- Carries one trailing caster wheel under a cargo cart's nose.
- Datum: axle centre.
- Wheel: tyre 184 × 50, hub 44 wide, on an M8 bolt. At one end the bolt runs in a 12 mm bush that must slide endways in the fork.
- Swivel stem: upright, 55 ahead of the axle, 15.04 mm at its press fit, with a 24 mm head below. Its nut clamps the fork with about 17 kN.
- A 20 mm spacer for the swivel bearing rests on the fork, 107 above the axle.
- At that height a cover's edge comes within 58 of the stem's axis, and the fork turns full circle.
- Load at the axle: 900 N up and 420 N rearward together.
- Yard dirt, rain, kerb scrapes.
- Two per cart, 800 a year.

The top is only 15 mm above the tyre, too little for a thick crown over it. But the stem stands 55 mm ahead, where the tyre already falls away. So the crown sits there, 18 mm thick, hollowed behind to stay 7 mm from the tread. At the cover's height its corners sweep under 45 mm and clear it.

That shape, with an arch and recessed cheeks, suits investment casting at 800 a year. A356 is heat treated to bear about 125 MPa under the spacer.

The load bends the crown by 900 × 55 + 420 × 98 = 91 N m. Across the stem's hole, 61 mm of metal is left, which gives about 28 MPa.

The cheeks are 9 mm thick and 58 mm apart, leaving 4 mm beside the tyre. Outside pockets 2 mm deep save some metal. One cheek is bored 8.2 mm for the bolt, the other 12.1 mm: the bush slides there, so tightening does not bend the cheeks inward.

CAD program (CadQuery, mm):

```python
"""Fork."""

import cadquery as cq

SIDES = (-1, 1)  # right, left
TRAIL = 55
CASTER_D, CASTER_W = 184, 50
FORK_W, FORK_GAP, FORK_H, CROWN_T, FORK_EYE, FORK_SHOULDER = 76, 58, 107, 18, 15, 12
FORK_BACK = [(-FORK_EYE, 0), (-2, 56), (31, FORK_H)]
FORK_BROW, FORK_CHIN = (78, FORK_H), (78, 74)
FORK_THROAT = [(50, 59), (26, 35), (FORK_EYE, 0)]
FORK_POCKETS = [[(13, 64), (34, 91), (70, 91), (70, 78), (43, 64)], [(-5, 19), (9, 19), (16, 37), (29, 55), (7, 55)]]
FORK_POCKET_DEPTH, FORK_ARCH_R = 2, 6
FORK_RIB, FORK_RIB_AT = (9, 2.5), (4, 24)
TYRE_GAP = 7  # under the crown
AXLE_HOLE = 8.2
AXLE_BUSH_HOLE = 12.1
STEM_D = 15


def tyre_room():
    return cq.Workplane("XZ").circle(CASTER_D / 2 + TYRE_GAP).extrude((CASTER_W - 6) / 2, both=True)


def fork_casting():
    """The axle is the y axis; the stem stands TRAIL ahead of it."""
    side = (
        cq.Workplane("XZ")
        .moveTo(*FORK_BACK[0])
        .threePointArc(*FORK_BACK[1:])
        .lineTo(*FORK_BROW)
        .lineTo(*FORK_CHIN)
        .lineTo(*FORK_THROAT[0])
        .threePointArc(*FORK_THROAT[1:])
        .threePointArc((0, -FORK_EYE), FORK_BACK[0])
        .close()
        .extrude(FORK_W / 2, both=True)
    )
    side = side.edges("|Y").edges(">X").edges("<Z").fillet(16)
    side = side.edges("|Y").edges(">X").edges(">Z").fillet(4)

    arch = cq.Workplane("YZ").rect(FORK_W, 2 * FORK_H).extrude(FORK_H, both=True).edges("|X").fillet(FORK_SHOULDER)
    gap = (
        cq.Workplane("YZ")
        .center(0, FORK_H - CROWN_T - 3 * FORK_H / 2)
        .rect(FORK_GAP, 3 * FORK_H)
        .extrude(FORK_H, both=True)
        .edges("|X")
        .fillet(FORK_ARCH_R)
    )
    fork = side.intersect(arch.cut(gap)).cut(tyre_room())

    for way in SIDES:
        plane = cq.Workplane("XZ").workplane(offset=way * FORK_W / 2)
        rib = plane.center(*FORK_RIB_AT).slot2D(*FORK_RIB).extrude(FORK_POCKET_DEPTH, both=True)
        for points in FORK_POCKETS:
            pocket = (
                cq.Workplane("XZ")
                .workplane(offset=way * FORK_W / 2)
                .polyline(points)
                .close()
                .extrude(FORK_POCKET_DEPTH, both=True)
                .edges("|Y")
                .fillet(2.5)
            )
            fork = fork.cut(pocket.cut(rib))
    return fork


axle = cq.Workplane("XZ").circle(AXLE_HOLE / 2).extrude(FORK_W / 2, both=True)
bush = cq.Workplane("XZ").circle(AXLE_BUSH_HOLE / 2).extrude(-FORK_W)
stem = cq.Workplane("XY").center(TRAIL, 0).circle(STEM_D / 2).extrude(2 * FORK_H)

result = fork_casting().cut(axle).cut(bush).cut(stem)
```
